Between a lift carriage's column and the bracket of a robot arm there is a gap of 20 mm, and this part must fill it and take the bracket's screws. The column is 6061 aluminium, 140 mm wide with 10 mm corner radii and 8 mm walls. Measured from the lower edge of the bracket's 12 mm back plate and the column's centreline, six countersunk M10 × 30 screws come through that plate at y = ±42 and heights of 30, 80 and 175 mm; a cable bush 30 mm across sits in it at y = -82, height 222. With the arm stretched out the joint carries about 420 N m and 0.7 kN. We build 100 a year, for indoor use.

The column's 8 mm wall is too thin for a good M10 thread in aluminium, so the pad supplies the depth. It is 20 mm thick, as the gap asks, and threaded right through; a 30 mm screw leaves 18 mm in it after the plate.

Tilting about the pad's lower edge, the top pair of screws takes the most: 420,000 × 170 / (2 × (25² + 75² + 170²)) = 1.0 kN each, which is little for M10.

The material is 6061-T6, because the pad is welded to a column of the same alloy. It is 120 mm wide, exactly the flat between the column's corner radii, so it lies fully on the face and the welds run along its edges. It is 195 mm high, from 5 to 200 mm above the datum: 25 mm past the outer screws at both ends, and below the cable bush. A length of 120 × 20 flat bar, sawn and tapped, is all it needs.

The part in build123d (millimetres):

```python
"""Carriage pad, drawn where it stands in the robot: z is the height above the floor, and the back plate's lower edge lies at z = 1355.
y = 0 is the column's centreline, and x runs from the back plate (-190) to the column's face (-170)."""

from types import SimpleNamespace as Sizes
from build123d import *

PITCH = {3: 0.5, 4: 0.7, 5: 0.8, 6: 1.0, 8: 1.25, 10: 1.5, 12: 1.75, 20: 2.5}
CORE = {3: 2.5, 4: 3.3, 5: 4.2, 6: 5, 8: 6.8, 10: 8.5, 12: 10.2}
FRONT_X = -202
TUBE = Sizes(w=140, d=80, t=8, r=12)  # fixed mast and middle stage
COLUMN = Sizes(w=140, d=140, t=8, r=10)  # carriage
SKIM = 0.5  # milled off each face that carries rails or blocks
RAIL = Sizes(w=23, h=22, waist=16.6, pitch=60, y=35, sink=9, high=40, block=(84, 48), holes=35)  # size 25
MIDDLE_X = 49
COLUMN_X = MIDDLE_X - TUBE.d / 2 - RAIL.high + 2 * SKIM - COLUMN.d / 2
BRACKET = Sizes(r=105, key_hole=16, top=12, nose_z=1555, nose_t=4, rib=8, rib_x=-255, rib_r=30, z=1355, back=12, web_z=1468, pad_w=120, screws_y=42, screws_z=(1385, 1435, 1530), way_z=1577, ear_x=-140)
CUT = Mode.SUBTRACT
X = Vector(1, 0, 0)


def cutter(*points, **callout):
    """What a round tool takes away, from its half section."""
    room = Solid.revolve(Face(Wire.make_polygon([(r, 0, z) for r, z in points])), 360, Axis.Z)
    return Sizes(room=room, callout=callout)


def plain(d, depth, **callout):
    """A hole that runs down from the origin."""
    return cutter((0, 0), (d / 2, 0), (d / 2, -depth), (0, -depth), d=d, depth=depth, **callout)


def threaded(size, depth):
    """A thread right through a wall."""
    return plain(size, depth, drill=CORE[size], pitch=PITCH[size])


HOLE_TABLE = []  # each hole that is drilled, with its place, for the machine programs


def drill(hole, places):
    """Sinks that hole at each place into the part that is being built."""
    HOLE_TABLE.extend((hole.callout, place) for place in places if hole.callout)
    with Locations(*places):
        add(hole.room, mode=CUT)


def block(x, y, z, mode=Mode.ADD):
    """A box between two values of each coordinate."""
    with Locations((min(x), min(y), min(z))):
        Box(abs(x[1] - x[0]), abs(y[1] - y[0]), abs(z[1] - z[0]), align=Align.MIN, mode=mode)


def both(size, middle=0):
    return middle - size / 2, middle + size / 2


def facing(way, *points):
    """Places whose z points along way."""
    return [Location(Plane(origin=p, z_dir=way)) for p in points]


BACK_X, COLUMN_FRONT = FRONT_X + BRACKET.back, COLUMN_X - COLUMN.d / 2


def bracket_screws(x):
    return facing(-X, *[(x, y, z) for y in both(2 * BRACKET.screws_y) for z in BRACKET.screws_z])


with BuildPart() as pad:
    block((BACK_X, COLUMN_FRONT), both(BRACKET.pad_w), (BRACKET.z + 5, BRACKET.nose_z))
    drill(threaded(10, COLUMN_FRONT - BACK_X), bracket_screws(BACK_X))

result = pad.part
```
